- A soft cuff that keeps an exoskeleton's left leg in step with the wearer's thigh. It steers; it carries no weight.
- Datum: the level of its two M4 clamp screws, 40 mm apart round the cuff and centred on the outermost line of the thigh.
- The holder outside is a cone: radius 75 mm at 30 mm above the datum, 57 mm at 64 mm below it. It covers the thigh from 84° forward of the outermost line to 26° behind it.
- A lace dial sits on the holder 66° forward. Its laces pull a hook that is sewn to the cuff 96° forward.
- Thighs of 430 to 500 mm round at the datum, over trousers. A separate tongue covers any gap.
- The two thighs pass close to each other at each step.
- Worn all day, in sweat and rain. 120 are needed a year.

A cone unrolls flat, so the cuff is one piece of 3 mm padded fabric, cut flat and rolled, with no darts to press on the leg. Its outside lies on the holder's cone.

Closed, it measures about 416 mm round inside at the screws, less than the smallest thigh. The split is 50° forward, under the holder. One end stays by the clamp screws. The other carries the hook and moves away as the laces are let out, so all the adjustment happens at one place.

On the outside the cuff is 136 mm high, which spreads the pressure. Between the legs it drops to 54 mm, to keep cloth out of the way where the thighs pass. The edges run smoothly from one height to the other. Two 5 mm holes give the M4 screws some play in the soft material.

The model, in build123d:

```python
"""Left thigh cuff: x down the leg from the hip joint, y backward, z outward. The datum, the level of the clamp screws, is x = 258."""

import functools
import math
from bisect import bisect
from build123d import *

LEFT, RIGHT = SIDES = (-1, 1)
CLOTH = 3  # padded fabric
CUFF_Z = -18.7
THIGH_CUFF = dict(middle=14, radii=((228, 75), (322, 57)), top=(194, 263), bottom=(330, 317), seam=-50, tongue=(-155, -34), saddle=(-84, 26), reel=(-66, 278), hook=-96,
                  wing=(228, 322), plate=(230, 266), screws=258)
CUFF_GAP = 2
CUFF_HOLE = 5
CUFF_SCREW_PITCH = 40


def polar(r, angle):
    return r * math.cos(math.radians(angle)), r * math.sin(math.radians(angle))


def between(rows, x):
    """The row at x, on curves through the given rows that never overshoot them; straight on beyond the ends."""
    k = min(max(bisect([r[0] for r in rows], x) - 1, 0), len(rows) - 2)
    rate = lambda i: [(v - u) / (rows[i + 1][0] - rows[i][0]) for u, v in zip(rows[i], rows[i + 1])]
    slope = lambda i: [2 * p * q / (p + q) if p * q > 0 else 0 for p, q in zip(rate(max(i - 1, 0)), rate(min(i, len(rows) - 2)))]
    h = rows[k + 1][0] - rows[k][0]
    t = (x - rows[k][0]) / h
    if not 0 <= t <= 1:
        return tuple(u + r * t * h for u, r in zip(rows[k], rate(k)))
    return tuple((1 + 2 * t) * (1 - t) ** 2 * a + t * (1 - t) ** 2 * h * p + t * t * (3 - 2 * t) * b + t * t * (t - 1) * h * q
                 for a, b, p, q in zip(rows[k], rows[k + 1], slope(k), slope(k + 1)))


def steps(start, end, count):
    return [start + (end - start) * k / count for k in range(count + 1)]


def band(folds, thickness):
    """Cloth or a thin wall through its straight fold lines (one end, other end, normal), so that it unrolls flat."""
    return Solid.make_loft([Wire.make_polygon([a, b, b + n * thickness, a + n * thickness]) for a, b, n in folds])


def facing(origin, z_dir, x_dir=None):
    return Plane(origin=origin, z_dir=z_dir, x_dir=x_dir).location


def on_cuff(cuff, angle, x, over=0):
    """A point of the left cuff's outside, or so much over it, and the normal there. The cone leans, so that its outermost line runs parallel to x."""
    (x0, r0), (x1, r1) = cuff["radii"]
    taper = (r1 - r0) / (x1 - x0)
    radius, (out, back) = r0 + taper * (x - x0), polar(1, angle)
    normal = Vector(taper * (out - 1), back, out).normalized()
    return Vector(x, cuff["middle"] + radius * back, CUFF_Z + radius * (out - 1)) + normal * over, normal


def cuff_place(cuff, angle, x, over=0, side=LEFT):
    """z points away from the leg, and x down it."""
    (point, normal), (lower, _) = on_cuff(cuff, angle, x, over), on_cuff(cuff, angle, x + 1, over)
    hand = lambda v: (v.X, -side * v.Y, v.Z)
    return facing(hand(point), hand(normal), hand(lower - point))


def cuff_edge(cuff, edge, angle):
    outer, inner = cuff[edge]
    return inner + (outer - inner) * (1 + polar(1, angle)[0]) / 2


def cuff_band(cuff, angles, span, over):
    return [(on_cuff(cuff, a, span(a)[0], over)[0], *on_cuff(cuff, a, span(a)[1], over)) for a in angles]


def cuff_folds(cuff, count=72):
    return cuff_band(cuff, steps(cuff["seam"] + CUFF_GAP, cuff["seam"] + 360 - CUFF_GAP, count), lambda a: (cuff_edge(cuff, "top", a), cuff_edge(cuff, "bottom", a)), -CLOTH)


def cuff_angle(cuff, length):
    """Half the angle of a length round the cuff at the level of its clamp screws."""
    return math.degrees(length / 2 / between(cuff["radii"], cuff["screws"])[1])


def cuff_screws(cuff, over=0, side=LEFT):
    return [cuff_place(cuff, way * cuff_angle(cuff, CUFF_SCREW_PITCH), cuff["screws"], over, side) for way in SIDES]


def leg_cuff(cuff):
    with BuildPart() as piece:
        add(band(cuff_folds(cuff), CLOTH))
        with Locations(*cuff_screws(cuff)):
            Cylinder(CUFF_HOLE / 2, 4 * CLOTH, mode=Mode.SUBTRACT)
    return piece.part


@functools.cache
def make_left_thigh_cuff():
    return leg_cuff(THIGH_CUFF)


result = make_left_thigh_cuff()
```
